Needed at 100,000 a year, this part is the leg under each rear motor of a 0.7 kg quadcopter that lands on bare concrete. Take the floor point under the motor's axis as datum, x outward and z up: the arm above ends in a round cup of 17 mm bore at z 33, with 1.9 mm pilot holes at x −5.2, y ±4.6 for 2.2 mm tapping screws driven from below, and a glued rubber tip forms the lowest 4 mm, with a key 3 mm wide that rises another 1.5 mm. One leg may have to take the whole 7 N for a moment.

Low mass and a tough leg are what count here, so I mould it in PA6-GF30 as a hollow blade, not a solid block.

The outer face is an arc, 23 mm wide at the top and about 15 at the tip, and it leans outward to widen the stance. The hollow opens towards the body, so one core forms it; it leaves 1.5 mm behind the face and rather more in the flanks, with 0.75 mm radii inside. Its floor stays about 1.6 mm above the slot for the tip's key.

A heel runs inward from the leg as a flange 1.8 mm thick and carries both screw holes, open from below for the driver. A tab 4 mm wide rises 1.5 mm into the cup and places the foot roughly before the screws go in, but only sideways, to within 1 mm. Behind it the cup's wall has a slot 4.4 mm wide for the motor's wires, so along the arm the holes are lined up by eye.

The part in build123d (millimetres):

```python
"""Rear foot."""

import math
from build123d import *

DRAFT = 1
TAPPING_CLEAR = 2.4
FRAME_WALL = 1.5
FOOT_Z = 33
FOOT_SCREWS = [(-5.2, -4.6), (-5.2, 4.6)]
FOOT_FLANGE, TIP_Z, TIP_KEY = 1.8, 4, (3, 1.5)
REAR_FOOT = ((11.6, 9.4, 11.5), (17.5, 16.6, 6.8))  # its outer face is an arc from crease to crease
REAR_HEEL = [(-1, FOOT_Z), (-1, 30), (14.2, 0)]
LOW = (Align.CENTER, Align.CENTER, Align.MIN)


def tan(degrees):
    return math.tan(math.radians(degrees))


def between(a, b, t):
    return tuple(p + (q - p) * t for p, q in zip(a, b))


def both_sides(half):
    """A closed outline from its half on the +y side."""
    return [*((x, -y) for x, y in half), *half[::-1]]


def boss(d, z0, z1, draft=DRAFT, mode=Mode.ADD):
    """A round feature at each current location: d across at z0, narrowing by its draft towards z1."""
    far = d - 2 * abs(z1 - z0) * tan(draft)
    ends = (d, far) if z1 > z0 else (far, d)
    with Locations((0, 0, min(z0, z1))):
        if draft:
            Cone(ends[0] / 2, ends[1] / 2, abs(z1 - z0), align=LOW, mode=mode)
        else:
            Cylinder(d / 2, abs(z1 - z0), align=LOW, mode=mode)


def prism(near, far, r=0):
    """The flat-sided solid between two polygons, its long edges rounded to r."""
    sides = [(a, b, d, c) for a, b, c, d in zip(near, near[1:] + near[:1], far, far[1:] + far[:1])]
    solid = Solid(Shell([Face(Wire.make_polygon(corners)) for corners in (near, far, *sides)]))
    middles = [(Vector(a) + Vector(b)) / 2 for a, b in zip(near, far)]
    return solid.fillet(r, [e for e in solid.edges() if any((e.center() - m).length < 1e-4 for m in middles)]) if r else solid


def drafted(points, z0, z1, draft=DRAFT, r=0):
    """A solid from an outline at z0 to z1, its sides leaning in by the draft and its corners rounded to r."""
    outline = [Vector(*p) for p in points]
    sides = list(zip(outline, outline[1:] + outline[:1]))
    turn = math.copysign(1, sum(a.cross(b).Z for a, b in sides))
    inward = [Vector(0, 0, turn).cross(b - a).normalized() for a, b in sides]
    mitres = [(m + n) / (1 + m.dot(n)) for m, n in zip(inward[-1:] + inward[:-1], inward)]
    return prism(*([p + m * inset + Vector(0, 0, z) for p, m in zip(outline, mitres)] for z, inset in ((z0, 0), (z1, abs(z1 - z0) * tan(draft)))), r)


def slab(x, y, z, draft=DRAFT, r=0):
    """A drafted block over the spans x and y, full size at z[0]; a single number is a half width."""
    (x0, x1), (y0, y1) = ((s if isinstance(s, tuple) else (-s, s)) for s in (x, y))
    return drafted([(x0, y0), (x1, y0), (x1, y1), (x0, y1)], *z, draft, r)


def side_profile(points, half):
    """An outline in x and z, drawn out to both sides."""
    return Solid.extrude(Face(Wire.make_polygon([(x, -half, z) for x, z in points])), (0, 2 * half, 0))


def foot_row(foot, z):
    return between(foot[1], foot[0], z / FOOT_Z)


def rear_leg(inset=0):
    """The rear foot with its tip, as one solid; with an inset, the hollow that opens towards the body."""
    wires = []
    for z in (0, FOOT_Z):
        face, crease, half = foot_row(REAR_FOOT, z)
        half, back = half - inset * 1.3, 26 * tan(0.8) * (1 if inset else -1)
        a, b, c, d = ((x - inset, y, z) for x, y in ((crease, half), (crease - 26, half + back), (crease - 26, -half - back), (crease, -half)))
        wires.append(Wire([Edge.make_three_point_arc(d, (face - inset, 0, z), a), *(Edge.make_line(p, q) for p, q in ((a, b), (b, c), (c, d)))]))
    leg = Solid.make_loft(wires, ruled=True)
    return leg if inset else leg & side_profile([*REAR_HEEL, (20, 0), (20, FOOT_Z)], 15)


def tip_room():
    """What the rubber tip takes of a leg: its end, and a key that stands up into the foot."""
    return slab((0, 20), 10, (-1, TIP_Z), 0).fuse(slab((0, 20), TIP_KEY[0] / 2, (TIP_Z - 1, TIP_Z + TIP_KEY[1]), 0))


def under_flange(floor):
    """From floor up to a foot's flange, both drafted towards the body."""
    roof = [(x, FOOT_Z - FOOT_FLANGE + (FOOT_SCREWS[0][0] - x) * tan(0.6)) for x in (20, -20)]
    return side_profile([(-20, floor - 40 * tan(DRAFT)), (20, floor), *roof], 15)


def foot_top():
    """The foot's top: a tab that guides it sideways in the arm's cup, and two screw holes."""
    add(slab((-8, -6.8), 2, (FOOT_Z - 1, FOOT_Z + 1.5)))
    with Locations(*FOOT_SCREWS):
        boss(TAPPING_CLEAR + 0.05, FOOT_Z, FOOT_Z - FOOT_FLANGE - 0.1, mode=Mode.SUBTRACT)


def rear_foot_hollow(inset=FRAME_WALL):
    hollow = (rear_leg(inset) & under_flange(TIP_Z + TIP_KEY[1] + 1.7)).solid()
    return hollow.fillet(inset / 2, hollow.edges() - hollow.faces().sort_by(Axis.X)[0].edges())


with BuildPart() as part:
    add(rear_leg())
    add(tip_room(), mode=Mode.SUBTRACT)
    add(rear_foot_hollow(), mode=Mode.SUBTRACT)
    add(drafted(both_sides([(-10.2, 3.5), (-7.5, 7.8), (0, 10.6)]), FOOT_Z, FOOT_Z - 3, 0).cut(under_flange(0)))  # heel
    foot_top()

result = part.part
```
